Inside a robot arm, a harness 13.5 to 15 mm thick must be held still beside its moving joints. At three places there are two M4 threads, 52 mm apart, with the harness crossing midway between them at a right angle. Between the threads' seats the casting is open, at least 41 mm wide and 10 mm deep, so a tie can pass behind the piece. Design the piece that spans the threads and to which the harness is tied with an ordinary cable tie up to 4.8 mm wide.

A soft pad, 10 mm across the harness and 12 mm along it, will be glued under the harness, and the tie must pass on both sides of it. Allow for a fitter's 50 N tug away from the seats. Dry, indoors; 1,500 a year.

A flat bar is enough: 62 × 10 mm, laser-cut from 2 mm S355 and zinc-plated. Two 4.5 mm holes match the threads.

The tie passes through two openings of 5.2 × 2.6 mm, 14 mm apart. Between them lies 11.4 mm of plain bar, so the 10 mm pad fits without covering either opening.

The openings are the weak place, because only 4.8 mm of the bar's width remains. With 50 N in the middle and the ends taken as free to tilt, the bending moment at an opening's inner edge is 25 × 20.3 = 508 N mm. Divided by 4.8 × 2² / 6, that is 159 MPa, under half of the steel's yield strength. The corners are rounded by 3 mm.

The part in FreeCAD (millimetres):

```python
"""Tie bridge."""

import math
import FreeCAD as App
import Part
from FreeCAD import Vector

CLEAR = {2: 2.4, 2.5: 2.9, 3: 3.4, 4: 4.5, 5: 5.5, 8: 9}


class BIG:
    """AC servo motor with its slotted plate and pulley. The tie bridge shares the plate's screw spacing and uses only slot_y, half the distance between the threads."""
    slot_y = 26


SHEET = 2


def oblong(x0, x1, y0, y1, r):
    m = r * (1 - math.sqrt(0.5))
    edges = [
        Part.LineSegment(Vector(x0 + r, y0, 0), Vector(x1 - r, y0, 0)),
        Part.Arc(Vector(x1 - r, y0, 0), Vector(x1 - m, y0 + m, 0), Vector(x1, y0 + r, 0)),
        Part.LineSegment(Vector(x1, y0 + r, 0), Vector(x1, y1 - r, 0)),
        Part.Arc(Vector(x1, y1 - r, 0), Vector(x1 - m, y1 - m, 0), Vector(x1 - r, y1, 0)),
        Part.LineSegment(Vector(x1 - r, y1, 0), Vector(x0 + r, y1, 0)),
        Part.Arc(Vector(x0 + r, y1, 0), Vector(x0 + m, y1 - m, 0), Vector(x0, y1 - r, 0)),
        Part.LineSegment(Vector(x0, y1 - r, 0), Vector(x0, y0 + r, 0)),
        Part.Arc(Vector(x0, y0 + r, 0), Vector(x0 + m, y0 + m, 0), Vector(x0 + r, y0, 0)),
    ]
    return Part.Face(Part.Wire([e.toShape() for e in edges]))


TIE_HOLES = [(0, -BIG.slot_y), (0, BIG.slot_y)]
face = oblong(-5, 5, -31, 31, 3)
thickness = SHEET
holes = [(CLEAR[4], TIE_HOLES)]
windows = [oblong(-2.6, 2.6, v - 1.3, v + 1.3, 0.8) for v in (-7, 7)]

plate = face.extrude(Vector(0, 0, thickness))
for d, places in holes:
    for x, y in places:
        plate = plate.cut(Part.makeCylinder(d / 2, thickness, Vector(x, y, 0)))
for window in windows:
    plate = plate.cut(window.extrude(Vector(0, 0, thickness)))

result = plate
Part.show(result)
```
